Design the coil for one pole of a radial magnetic bearing, which carries a vacuum pump's rotor without contact. Eight poles point inward at 45° steps. Distances are from the bearing's axis.

- Two neighbouring poles, each 5 × 15 mm at the face, work as a pair with their coils in series. They must pull 12 N along the line midway between them, across gaps of 0.25 mm, at no more than 0.7 A.
- The coil is wound on an insulating tube 5.7 × 15.7 mm outside with 0.45 mm corner radii. The tube runs from 14.5 to 25.3 mm.
- The core's back is a 51 mm bore.
- Coil and tube enter through the core's 25 mm bore and move straight outward onto the pole, the last one between two fitted neighbours.
- Nothing may stand more than 11.5 mm above or below the pole's mid-height.
- Vacuum, potted in epoxy, 75 °C.
- 9,600 coils a year.

With 140 turns at 0.7 A the field is μ0 × 98 / 0.25 mm = 0.49 T, and a pair of poles pulls 13 N against the 12 N needed.

The coil is wound from 0.4 mm copper wire in 7 layers of 20 turns and bonded on its tube. That fills a section 3.2 mm thick and 9.2 mm long. The wire is about 7.3 m long with 1.2 Ω at 75 °C, so 0.7 A makes 0.6 W of heat, which passes into the epoxy.

Fitting limits the width. The coil is 12.1 mm wide and starts 15 mm from the axis. There the inner corners of two fitted neighbours stand (15 − 6.05) × √2 = 12.7 mm apart, so the last coil passes with 0.3 mm on each side. Started at 14 mm, the same coil would find only 11.2 mm.

It ends at 24.2 mm, 0.6 mm short of the curved back at its edges. Its height of 22.1 mm stays within the 23 mm available.

CAD program (FreeCAD, mm):

```python
"""Magnet coil."""

import FreeCAD as App
import Part
from FreeCAD import Vector

POLE_W = 5
COIL_SPAN = (15, 24.2)
FORMER_T = 0.25
FORMER_PLAY = 0.1
MAGNET = {"core_h": 15, "build": 3.2}


def rounded_block(span, width, height, radius):
    """A block along X, centred on the axis, with its long edges rounded."""
    block = Part.makeBox(span[1] - span[0], width, height,
                         Vector(span[0], -width / 2, -height / 2))
    long_edges = [e for e in block.Edges
                  if abs(e.Vertexes[0].X - e.Vertexes[1].X) > 1e-6]
    return block.makeFillet(radius, long_edges)


def round_pole(kind, span, inside, wall):
    """A tube that stands this far off a pole along X."""
    outer, inner = [
        rounded_block(span, POLE_W + 2 * off, kind["core_h"] + 2 * off, off + FORMER_PLAY)
        for off in (inside + wall, inside)
    ]
    return outer.cut(inner)


kind = MAGNET

result = round_pole(kind, COIL_SPAN, FORMER_PLAY + FORMER_T, kind["build"])
Part.show(result)
```
